This piece carries a driven wheel's axle through the wall of a flameproof tub. Distances are from the outer face of the welded pad.

- Pad: bore 80, 32 deep, with 1 mm chamfers; six M8 threads on a 98 circle.
- Behind the pad, a gearbox mount continues the 80 bore for 22 and must be centred by this piece.
- Two 35 × 72 × 17 bearings with a 30 long spacer between them; the inner one starts 48 inside.
- A 35 × 72 × 10 shaft seal outside them.
- The hub begins 34 outside.
- Wheel load, 92 outside: 1.45 kN upward on slopes; in turns 1.03 kN upward with 0.82 kN outward at the tread, 148 below the axis.
- Flame paths in the pad and round the spacer, which is 71.97 across with 0.7 chamfers: each 25 long at least, gap 0.2 at most; watertight.
- 200 a year.

Both bearings must be in line, so I turn them a single 72 bore from S235 tube, with a shoulder at the inner end and a circlip groove at the outer. The seal sits in the same bore.

The barrel is 79.95 across and runs 52 inward, through the pad and into the gearbox mount, which it centres. The O-ring groove lies close to the flange, so 26.5 of unbroken fit remains as flame path behind it. At a general tolerance of ±0.3 the gap in the pad could reach 0.05 + 0.3 + 0.3 = 0.65, where 0.2 is allowed, and the bearings could hang loose or not go in. I therefore turn the barrel to 79.95 h8 and the bore to 72 H7, and ask the designers of the pad and the gearbox mount to bore theirs to 80 H8. The gap in the pad is then 0.05 + 0.046 + 0.046 = 0.14 at most. Round the spacer the plain bore gives a path of 28.6, with a gap of 0.06 at most plus the spacer's own tolerance, so the bore must not be relieved between the bearings.

The wheel acts 131.5 beyond the inner bearing's middle, and the bearings lie 47 apart. In a turn the outer one takes (1.03 × 131.5 + 0.82 × 148) / 47 = 5.5 kN. I therefore place it almost wholly inside the flange, 116 across and 24 thick, and not in the 4 mm barrel wall. Six counterbores leave 10 under the screw heads and sink them fully. The outside ends 2 short of the hub.

The part in CadQuery (millimetres):

```python
"""Axle cartridge. The origin is the middle of its inner end, 52 inside the pad's outer face; z points out of the tub."""

import cadquery as cq

CLEAR = {3: 3.4, 4: 4.5, 5: 5.5, 6: 6.6, 8: 9, 10: 11}  # clearance holes, ISO 273
SLIP = 0.05
PAD_X = 190
PAD_T = 32
PAD_FACE = PAD_X + PAD_T
CARTRIDGE_X, CARTRIDGE_L, CARTRIDGE_SEAT, CARTRIDGE_D, CARTRIDGE_FLANGE, CARTRIDGE_PCD, CARTRIDGE_GRIP, CARTRIDGE_CBORE = 170, 84, 80, 116, 24, 98, 10, 14
AXLE_BEARING = (35, 72, 17)
AXLE_BUSH_L = 30
INNER_BEARING_X = CARTRIDGE_X + 4
AXLE_BUSH_X = INNER_BEARING_X + AXLE_BEARING[2]
OUTER_BEARING_X = AXLE_BUSH_X + AXLE_BUSH_L
CLIP_X = OUTER_BEARING_X + AXLE_BEARING[2]
CARTRIDGE_RING_X = PAD_FACE - 4.5
RING_GROOVE = (2.65, 1.6)
BORE_CLIP = {52: (2, 55, 2.15, 4.7), 62: (2, 65, 2.15, 5.5), 72: (2.5, 75, 2.65, 6.4), 80: (2.5, 83.5, 2.65, 7)}  # DIN 472: thickness, groove, slot, width


def half_section(*corners):
    """The sketch of a turned piece, through corners (diameter, z), or (diameter, z, chamfer)."""
    points = []
    for k, (d, z, *size) in enumerate(corners):
        corner = cq.Vector(d / 2, z)
        if size:
            for other in (corners[k - 1], corners[(k + 1) % len(corners)]):
                side = cq.Vector(other[0] / 2, other[1]) - corner
                points.append(corner + side.normalized() * size[0])
        else:
            points.append(corner)
    return cq.Workplane("XZ").polyline(points).close()


def ring_groove(d, bore, z):
    """Corners of an O-ring's groove from z up, on a spigot d that stands in bore."""
    root = bore - 2 * RING_GROOVE[1]
    return (d, z), (root, z), (root, z + RING_GROOVE[0]), (d, z + RING_GROOVE[0])


seat, bore = CARTRIDGE_SEAT - SLIP, AXLE_BEARING[1]  # turned to 79.95 h8 and 72 H7: both are flame paths
shoulder, face, clip = INNER_BEARING_X - CARTRIDGE_X, PAD_FACE - CARTRIDGE_X, CLIP_X - CARTRIDGE_X
_, groove, slot, _ = BORE_CLIP[bore]

cartridge = half_section(
    (bore - 8, 0, 0.5), (seat, 0, 1), *ring_groove(seat, CARTRIDGE_SEAT, CARTRIDGE_RING_X - CARTRIDGE_X), (seat, face), (CARTRIDGE_D, face, 0.5),
    (CARTRIDGE_D, face + CARTRIDGE_FLANGE, 1.5), (bore + 10, face + CARTRIDGE_FLANGE), (bore + 10, CARTRIDGE_L, 1), (bore, CARTRIDGE_L, 1),
    (bore, clip + slot), (groove, clip + slot), (groove, clip), (bore, clip), (bore, shoulder), (bore - 8, shoulder),
).revolve(360, (0, 0, 0), (0, 1, 0))

result = (
    cartridge.copyWorkplane(cq.Workplane("XY", origin=(0, 0, face + CARTRIDGE_FLANGE)))
    .polarArray(CARTRIDGE_PCD / 2, 0, 360, 6)
    .cboreHole(CLEAR[8], CARTRIDGE_CBORE, CARTRIDGE_FLANGE - CARTRIDGE_GRIP, depth=CARTRIDGE_FLANGE)
)
```
